Under each rear post of a robot's load platform, something must carry the force through a hollow plastic shell. It stands on a flat round pad, 12.2 mm across with a 4.5 mm hole. Exactly 46 mm above the pad is the underside of a 1.6 mm circuit board, on which the post stands.

An M4 screw comes up through the pad and reaches 8 mm past it. The post's own M4 stud comes down through the board and reaches 8.4 mm below it. Ribs on the shell will be fitted round whatever outline you choose.

Assume the whole 9 kg load, 88 N, can rest on one corner. The part stands behind the drive axle, where weight makes the robot tip backward, so keep it light. 4,000 a year, indoors.

A plain round standoff does this job. At 12 mm across it fills the pad, and 88 N on the roughly 86 mm² left round the hole is about 1 MPa, which the plastic can bear for years.

Strength of the metal is no issue, so weight decides the material: about 13 g in aluminium against 38 g in steel. A plastic column would be lighter still, but its threads would creep under the screws' steady pull and the post would work loose.

The length is 46 mm, faced at both ends so that the post stands upright. Each end is drilled 15 mm deep and tapped M4 for 12 mm. Screw and stud therefore tighten before they reach the end of the thread, and 16 mm stays solid in the middle. The edges have 0.3 mm chamfers. It is turned, drilled and tapped from bar, and left bare, as it is hidden in a dry shell.

The part in CadQuery (millimetres):

```python
"""Column."""

import cadquery as cq

EDGE = 0.3  # chamfers and lead-ins
FACE_Z = 94
PCB = 1.6
DECK_Z = 146
DECK_UNDER = DECK_Z - PCB
BALLAST_Z = FACE_Z + 4.4
BALLAST_L = DECK_UNDER - BALLAST_Z
COLUMN_D = 12
M4_D = 4
M4_TAP = (3.3, 12, 15)  # tap drill, thread and drilled depth

drill, thread_depth, drilled_depth = M4_TAP

result = (
    cq.Workplane("XY")
    .circle(COLUMN_D / 2)
    .extrude(BALLAST_L)
    .edges("%CIRCLE")
    .chamfer(EDGE)
    .faces("<Z")
    .workplane(origin=(0, 0, 0))
    .cboreHole(drill, M4_D, thread_depth, drilled_depth)
    .faces(">Z")
    .workplane(origin=(0, 0, BALLAST_L))
    .cboreHole(drill, M4_D, thread_depth, drilled_depth)
)
```
